Two of these rails run lengthwise under the load deck of a vehicle, in dry halls, and each must bear the deck's full 1,000 N at its worst point. Measured from the rail's middle, posts 40 mm square stand under it at ±445 mm, cross rails 40 mm square meet its inner side at −445, −185, 130 and 445 with their tops level with its own, and deck bearers on top are held by M6 screws from above at −136, 130 and 445. A sheet rim passes 21 mm outside the rail's centre line, and 200 are needed a year.

Posts and cross rails are 40 mm square, so the same 40 × 40 × 3 mm tube in S235 gives flush faces to weld, and it clears the sheet rim by 1 mm. It is sawn to 930 mm, which covers both posts fully.

The worst load is 1,000 N over the bearer at 130 mm. Between posts 890 mm apart that bends the rail with 1,000 × 575 × 315 / 890 = 203,500 N·mm. The section there, less the screw's hole, has about 4,100 mm³, so the stress is 50 MPa. The rail sags about 0.6 mm.

A 3 mm wall gives an M6 thread only three turns, and nobody can reach inside to hold a nut. Three 9 mm holes in the top wall therefore take rivet nuts. The one at 445 mm lies 20 mm from the sawn end.

The part in FreeCAD (millimetres):

```python
"""Long rail, along z about its middle, with its top toward -y."""

import FreeCAD as App
import Part
from FreeCAD import Vector

BEARER_X = (-136, 130, 445)
TUBE = 40
TUBE_WALL = 3
POST_X = 445
RIVET_NUT_D = 9


def block(w, h, low, high, r):
    """Rounded rectangle about the z axis, extruded from low to high."""
    box = Part.makeBox(w, h, high - low, Vector(-w / 2, -h / 2, low))
    corners = [e for e in box.Edges if e.BoundBox.ZLength > (high - low) / 2]
    return box.makeFillet(r, corners)


SIDE = Vector(0, -1, 0)  # outward through the rail's top (-y)
LONG_RAIL_L = 2 * POST_X + TUBE
length = LONG_RAIL_L
drilled = BEARER_X
d = RIVET_NUT_D

part = block(TUBE, TUBE, -length / 2, length / 2, r=TUBE_WALL + 1)
part = part.cut(block(TUBE - 2 * TUBE_WALL, TUBE - 2 * TUBE_WALL, -length / 2, length / 2, r=1))
holes = [Part.makeCylinder(d / 2, TUBE, Vector(0, 0, z), SIDE) for z in drilled]
part = part.cut(holes)

result = part
Part.show(result)
```
